On the front and rear axles of a six-legged toy a coupling must be kept at the right distance from the frame. This piece fills the space.
- Axle: hexagonal rod, 3 mm across flats. The piece goes on from the end, by hand, and turns with the rod.
- Outer neighbour: the frame's inner face, taken as zero. It stands still, and has a recess 4 mm across round the axle that the piece must not enter.
- Inner neighbour: the coupling's end face, at 10.0 mm, a hexagon 7 mm across flats that turns with the axle.
- End play of 0.2 mm in all.
- Sideways pushes on a leg can press it against the frame with about 5 N.
- It carries no torque, and is never oiled.
- 400,000 pieces a year.

This is a spacer that rubs on the frame at one end, so it is moulded in acetal, which slides dry. Its length is 9.8 mm: the 10 mm space less the end play.

The outside is a hexagon in line with the bore, which keeps the wall even, at about 0.8 to 1.0 mm. A round outside would be thick over the flats and thin at the corners. The bore is 3.05 mm across flats, so it slides on easily, and one mouth is countersunk.

The first 4 mm measures 5.0 mm across flats and the rest 4.7. The frame end, still 4.9 mm after draft, spans the 4 mm recess and bears on the flat round it.

The step between the two sizes is where the tool parts. Each part tapers away from it, so both halves release without a slide.

CAD program (build123d, mm):

```python
"""Hex sleeve."""

from math import cos, pi, radians, sin
from build123d import *

SLIP = 0.05
GAP = 0.2
CORE_DRAFT = 0.6
SLEEVE_AF = 4.8
AXLE_AF = 3
BODY_X = 20
PINION_X = -2.4
COUPLING_L = 7.6
HEX_STEP = 4


def polar(radius, angle):
    return radius * cos(radians(angle)), radius * sin(radians(angle))


def outline(points, radius=0):
    with BuildSketch() as sketch:
        area = sum(a[0] * b[1] - a[1] * b[0] for a, b in zip(points, points[1:] + points[:1]))
        Polygon(*(points if area > 0 else points[::-1]), align=None)
        if radius:
            fillet(sketch.vertices(), radius)
    return sketch.sketch


def hexagon(af, turn=0):
    return outline([polar(af / 2 / cos(pi / 6), turn + 60 * k) for k in range(6)])


def prism(sketch, z0, z1, draft=0):
    """The sketch, drawn at z0 and carried up or down to z1, narrowing by the draft."""
    with BuildPart() as part:
        extrude(Pos(0, 0, z0) * (sketch if z1 > z0 else mirror(sketch, Plane.XY, mode=Mode.PRIVATE)), abs(z1 - z0), dir=(0, 0, 1 if z1 > z0 else -1), taper=draft)
    return part.part


def turned(profile):
    """A profile of (radius, z) revolved about z."""
    with BuildPart() as part:
        revolve(Plane.XZ * outline(profile), Axis.Z)
    return part.part


def hex_bore(af, z0, z1, turn=0):
    """A hexagonal socket from its countersunk mouth at z0 to z1."""
    way, corner = (1 if z1 > z0 else -1), af / 2 / cos(pi / 6) + 0.05
    with BuildPart() as part:
        add(prism(hexagon(af, turn), z0, z1))
        add(turned([(0, z0), (corner, z0), (0, z0 + way * corner)]))
    return part.part


SLEEVE_L = PINION_X - COUPLING_L + BODY_X - GAP

with BuildPart() as sleeve:
    add(prism(hexagon(SLEEVE_AF + 0.2), HEX_STEP, 0, CORE_DRAFT))
    add(prism(hexagon(SLEEVE_AF - 0.1), HEX_STEP, SLEEVE_L, CORE_DRAFT))
    add(hex_bore(AXLE_AF + SLIP, SLEEVE_L, 0), mode=Mode.SUBTRACT)

result = sleeve.part
```
